Three equal pins join a pump lever's head to the post it swings on, to the plunger and to the lever's arm, so 6,000 are needed a year. Each passes through 6 mm holes, chamfered 0.5 mm at their outer ends, in two cheeks, 25 mm over their outer faces with a 12 mm slot between, and carries a part up to 11.8 mm thick in that slot; the worst load is 6.8 kN, on the post's pin, when a fitter pulls the raised lever against its stop. Beside one pin, 11.5 mm from its centre, a knob stands on the cheek, with a 13 mm neck for the first 3 mm and a 19 mm rim beyond, and the pins must come out in a site workshop.

Double shear is mild: 6,800 N on two sections of 27.8 mm² gives 122 MPa. Bending between the cheeks is the harder case, and the parts also swing on the pin, so it is 42CrMo4, turned, hardened and ground to 5.95 mm.

One end has a head and the other a groove for a standard E-clip, so the pin comes out with a screwdriver. The groove is 4 mm at its root and starts 25.2 mm from the head, outside the cheek, where it weakens no loaded section.

The head is 9 mm across and 1.5 mm thick because of the knob. Its edge reaches 4.5 mm toward a neck of 6.5 mm radius, 11 of the 11.5 mm available, and it lies under the rim, which starts at 3 mm. The head goes on the knob's side, so the knob, which unscrews by hand, must come out before this pin.

The model, in CadQuery:

```python
"""Lever pin."""

import cadquery as cq

BREAK = 0.5
FIT = 0.05  # running clearance, taken off the shaft
BLOCK_W = 25
LEVER_PIN_D, LEVER_PIN_HEAD_D, LEVER_PIN_HEAD_T, LEVER_PIN_END = 6, 9, 1.5, 1.2
CLIP_GROOVE_D = 4
CLIP_GROOVE_W = 0.8

hole_d = LEVER_PIN_D

d, end = hole_d - FIT, BLOCK_W + 0.2 + CLIP_GROOVE_W + LEVER_PIN_END
groove = BLOCK_W + 0.2

# half section, turned about Z
pin = (
    cq.Workplane("XZ")
    .moveTo(0, -LEVER_PIN_HEAD_T)
    .lineTo(LEVER_PIN_HEAD_D / 2 - BREAK, -LEVER_PIN_HEAD_T)
    .lineTo(LEVER_PIN_HEAD_D / 2, -LEVER_PIN_HEAD_T + BREAK)
    .lineTo(LEVER_PIN_HEAD_D / 2, 0)
    .lineTo(d / 2 + BREAK, 0)
    .tangentArcPoint((d / 2, BREAK), relative=False)
    .lineTo(d / 2, groove)
    .lineTo(CLIP_GROOVE_D / 2, groove)
    .lineTo(CLIP_GROOVE_D / 2, groove + CLIP_GROOVE_W)
    .lineTo(d / 2, groove + CLIP_GROOVE_W)
    .lineTo(d / 2, end - BREAK)
    .lineTo(d / 2 - BREAK, end)
    .lineTo(0, end)
    .close()
    .revolve(360, (0, 0, 0), (0, 1, 0))
)

result = pin
```
